Dust and oil mist must stay out of a robot's base, which is open underneath for access to a motor. Please design the seal for that opening.

The datum is the opening's centre. The opening is 184 mm across and lies in the floor of a round recess 212 mm across and 8 mm deep. A flat steel cover, 211 mm across and 3 mm thick, closes it with six M4 screws on a 198 mm circle, the first at 30°. The screws are tightened until the cover stands 0.8 mm off the seat. The cover comes off whenever the belt behind it is changed, and the seal has to go back on with it. We build 300 robots a year.

A flat ring is enough, because both faces are flat and the cover is stiff. I cut it by laser from 1 mm nitrile sheet. Nitrile stands up to oil, and closing 1 mm to the given 0.8 mm squeezes it by 20%.

The bore is 184 mm, level with the opening. The outside is 210 mm, which leaves 1 mm all round to the recess wall, so the ring drops in without curling. That gives a band 13 mm wide.

Six holes of 4.2 mm let the M4 screws pass and hold the ring in place while the cover is offered up from below. Beside each hole 4.9 mm of rubber remains on the inside and 3.9 mm on the outside, so the seal isn't broken at the screws. No mould is needed, and the ring comes off in one piece at service.

The model, in build123d:

```python
"""Bottom gasket."""

import math
from typing import NamedTuple
from build123d import *

PITCH = {3: 0.5, 4: 0.7, 5: 0.8, 6: 1, 8: 1.25, 12: 1.75}
CLEAR = {3: 3.4, 4: 4.5, 5: 5.5, 6: 6.6, 8: 9, 12: 13.5}
RUBBER_T = 1
BOTTOM_OPENING = 184
BOTTOM_RECESS = 212
BOTTOM_RECESS_H = 8
BOTTOM_PCD = 198
X = Vector(1, 0, 0)
Z = Vector(0, 0, 1)


def level(z, x=0, y=0):
    return Plane((x, y, z), X, Z)


def polar(radius, aside, angle):
    """The point that lies so far out along a ray, and so far to its left."""
    c, s = math.cos(math.radians(angle)), math.sin(math.radians(angle))
    return radius * c - aside * s, radius * s + aside * c


class Holes(NamedTuple):
    """Like holes in one face. The plane lies on their mouths (on the floor of a spot face) and looks out of the piece."""

    kind: str  # plain, tapped, reamed, sunk (countersunk for a screw of size d) or spot
    plane: Plane
    points: list
    d: float
    depth: float
    blind: bool = False
    pitch: float = 0

    def places(self, lift=0):
        return [self.plane.location * Pos(u, v, lift) for u, v in self.points]

    def clearance(self, t, kind="plain"):
        """The holes for these screws in a piece of thickness t that lies on this face."""
        return Holes(kind, self.plane.offset(t), self.points, self.d if kind == "sunk" else CLEAR[self.d], t)

    def spot(self, d, depth):
        return Holes("spot", self.plane, self.points, d, depth)

    def first(self):
        return self._replace(points=self.points[:1])

    def from_behind(self):
        plane = Plane(self.plane.offset(-self.depth).origin, self.plane.x_dir, -self.plane.z_dir)
        return self._replace(plane=plane, points=[(u, -v) for u, v in self.points])


def tapped(plane, points, m, depth, blind=False, pitch=None):
    return Holes("tapped", plane, points, m, depth, blind, pitch or PITCH[m])


def on_circle(pcd, angles):
    return [polar(pcd / 2, 0, a) for a in angles]


def ring(pcd, count, start=0):
    return on_circle(pcd, [start + 360 * k / count for k in range(count)])


def flipped(plane):
    return Plane(plane.origin, plane.x_dir, -plane.z_dir)


BOTTOM_THREADS = tapped(flipped(level(BOTTOM_RECESS_H)), ring(BOTTOM_PCD, 6, 30), 4, 7.5, True)


def gasket(outer, inner, threads, t):
    """A frame between two outlines, with an eye round each screw."""
    with BuildPart() as part:
        with BuildSketch():
            add(outer)
            add(inner, mode=Mode.SUBTRACT)
            with Locations(*threads.points):
                Circle(threads.d / 2 + 3.5)
            add(outer, mode=Mode.INTERSECT)
            with Locations(*threads.points):
                Circle(threads.d / 2 + 0.1, mode=Mode.SUBTRACT)
        extrude(amount=t)
    return part.part


def lift(threads, gap):
    """A cover stands off its seat by its squeezed gasket."""
    return Pos(gap * threads.plane.z_dir)


d = BOTTOM_RECESS - 1
bore = BOTTOM_OPENING
threads = BOTTOM_THREADS
t = RUBBER_T

result = gasket(Face(Wire.make_circle(d / 2 - 0.5)), Face(Wire.make_circle(bore / 2)), threads, t)
```
